We need the lengthwise member of a mesh grill basket's floor, which also forms the uprights of both end walls. There are ten per basket, 12.5 mm apart: 500,000 a year.

Measure x from the basket's far end and z from the grate. Eighteen 1.4 mm cross wires lie under it, centred at z = 0.7, from x = 18.5 to 222.5 in 12 mm steps. At the far end it is welded to the inside of a 4 mm rim wire at x = 5.8, z = 61.5. At the handle end it is welded to the outer side of a 2.5 mm bar at x = 227, z = 58.75. Level 1.4 mm wires lie outside each wall, at x = 7.1 and 229.35, z = 9 to 55 in steps of 11.5.

Every weld sinks 0.5 mm. There is one die to form the whole mesh. Each piece carries 1 N of food. The lid closes over the rim, whose top is at z = 63.5.

The cross wires underneath fix the floor part's centre at z = 1.6: one wire thickness up, less 0.5 mm of sink. With 1.4 mm steel wire, 1 N spread over the 220 mm floor gives 28 N mm if the cross wires don't help at all. That is about 100 MPa in the full wire, and under 240 MPa at a saddle with the weld metal ignored. S355 has 355.

The two uprights differ because their supports do. The far one stands at x = 8.0, inside the rim, and ends at z = 62.5, under the rim's top. The near one stands at x = 228.45, outside the bar, and ends at z = 60.15, just past the bar's top.

It is cut straight, welded into the flat panel and folded up with it, at a 2.7 mm centre-line radius. Saddles mark every weld: eighteen in the floor, five in each wall for the level wires, and one each for rim and bar.

The model, in CadQuery:

```python
"""Long rib."""

import cadquery as cq

HEIGHT = 70
FRAME_D = 4
BAR_D = 2.5
MESH_D = 1.4
COIL_D = 0.8
SET_DOWN = 0.5  # a wire sinks this far onto the wire that it is resistance-welded to
ON_FRAME, ON_BAR, ON_MESH = [(d + MESH_D) / 2 - SET_DOWN for d in (FRAME_D, BAR_D, MESH_D)]  # between the centre lines at a weld
TRIM = 1  # a wire's end past its last crossing
CROSS_COUNT, CROSS_PITCH, FIRST_X = 18, 12, 18.5
LEVEL_COUNT, LEVEL_PITCH, LEVEL_Z = 5, 11.5, 9
FOLD_R = 2.7
CROSS_XS = [FIRST_X + i * CROSS_PITCH for i in range(CROSS_COUNT)]
LEVEL_ZS = [LEVEL_Z + i * LEVEL_PITCH for i in range(LEVEL_COUNT)]
COIL_R = 5.4
HINGE_X = COIL_R + COIL_D / 2
SHOULDER_X = 227
RING_SPAN = 5.6  # with the lid shut, from the rim's centre line up to the lid frame's at the far end
LID_Z = HEIGHT - MESH_D / 2 - ON_FRAME  # the lid frame's centre line at the far end, where the lid is hinged; the lid's own mesh lies on top, up to HEIGHT
RIM_Z = LID_Z - RING_SPAN
BAR_Z = RIM_Z - (FRAME_D + BAR_D) / 2 + SET_DOWN
CROSS_Z, LONG_Z = MESH_D / 2, MESH_D / 2 + ON_MESH  # the panel's two layers, in the floor
FAR_X = HINGE_X + ON_FRAME
NEAR_X = SHOULDER_X + ON_BAR
END_WIRE_XS = (FAR_X - ON_MESH, NEAR_X + ON_MESH)


def long_rib_path():
    """Floor and both end walls, from the rim's hinge side to the rim bar."""
    return (
        cq.Workplane("XZ")
        .moveTo(FAR_X, RIM_Z + TRIM)
        .lineTo(FAR_X, LONG_Z + FOLD_R)
        .tangentArcPoint((FOLD_R, -FOLD_R))
        .lineTo(NEAR_X - FOLD_R, LONG_Z)
        .tangentArcPoint((FOLD_R, FOLD_R))
        .lineTo(NEAR_X, BAR_Z + MESH_D)
        .wire()
    )


def saddles(d, centres):
    """Cutters along Y for the wires of diameter d that cross the rib at the (x, z) centres."""
    return cq.Workplane("XZ").pushPoints(centres).circle(d / 2).extrude(MESH_D, both=True)


floor = [(x, CROSS_Z) for x in CROSS_XS]
walls = [(x, z) for x in END_WIRE_XS for z in LEVEL_ZS]

result = (
    cq.Workplane("XY", origin=(FAR_X, 0, RIM_Z + TRIM))
    .circle(MESH_D / 2)
    .sweep(long_rib_path())
    .cut(saddles(MESH_D, floor + walls))
    .cut(saddles(FRAME_D, [(HINGE_X, RIM_Z)]))
    .cut(saddles(BAR_D, [(SHOULDER_X, BAR_Z)]))
)
```
